- Cross shaft of a wind-up walker: it takes torque from a gear between two frame plates and passes it to a crank at each end.
- Plates: 0.5 mm steel, inner faces at ±7.5 mm from the shaft's middle, bearing holes 1.9 mm.
- Gear: zinc, cast round the shaft from −1.7 to +7.35 mm. It must not slip.
- Cranks: 0.8 mm steel with 1.35 mm square holes, inner faces at ±8.15 mm. They point in opposite directions and are fixed for good after the plates are closed.
- Torque: 6.5 N mm at most. Each crank pin is loaded with up to 2.2 N, 4.75 mm outside its crank's inner face.
- Speed: up to about 130 rpm, oiled once.
- 20,000 a year.

Brass runs well in plain holes in steel, so the shaft needs no bushes. It is hard brass wire, 1.8 mm thick, with 0.1 mm of play in the plates.

A 1.3 mm square is formed on each end by cold heading. Both squares are aligned, which lets the cranks be set exactly opposite. Their corners have a radius of 0.15 mm. A sharp square would measure 1.84 mm across the corners, more than the wire; this one measures 1.71 and passes through the bearing holes. The shoulder behind each square seats the crank 0.15 mm clear of its plate.

The square's root is the weakest place. Bending is 2.2 × 4.75 = 10.5 N mm, and over 1.3³ / 6 that makes 29 MPa, which is little for hard brass.

The ends stand proud of the cranks and are spun over into heads 1.8 mm wide and 0.3 high. A rolled knurl keys the cast gear.

The model, in build123d:

```python
"""Crankshaft."""

from build123d import *

STEEL = 0.5
PLATE_GAP = 15
END_PLAY = 0.15
CRANKSHAFT_D = 1.8
CRANK_SQUARE = 1.3
CRANK_T = 0.8
CRANK_FROM = PLATE_GAP / 2 + STEEL + END_PLAY


def oblong(plane, width, height, r=0.0):
    with BuildSketch(plane) as sketch:
        if r * 2 >= min(width, height):
            Circle(r)
        elif r:
            RectangleRounded(width, height, r)
        else:
            Rectangle(width, height)
    return sketch.sketch


upset = True

# Its square ends are spun over the cranks. The knurl under the gear is not drawn
head, head_h = CRANK_SQUARE + 0.5, 0.3
with BuildPart() as part:
    extrude(oblong(Plane.XY, CRANKSHAFT_D, CRANKSHAFT_D, CRANKSHAFT_D / 2), CRANK_FROM)
    extrude(oblong(Plane.XY.offset(CRANK_FROM), CRANK_SQUARE, CRANK_SQUARE, 0.15), CRANK_T + (0 if upset else head_h * (head / CRANK_SQUARE) ** 2))
    if upset:
        extrude(oblong(Plane.XY.offset(CRANK_FROM + CRANK_T), head, head, 0.3), head_h)
    mirror(about=Plane.XY)

result = part.part
```
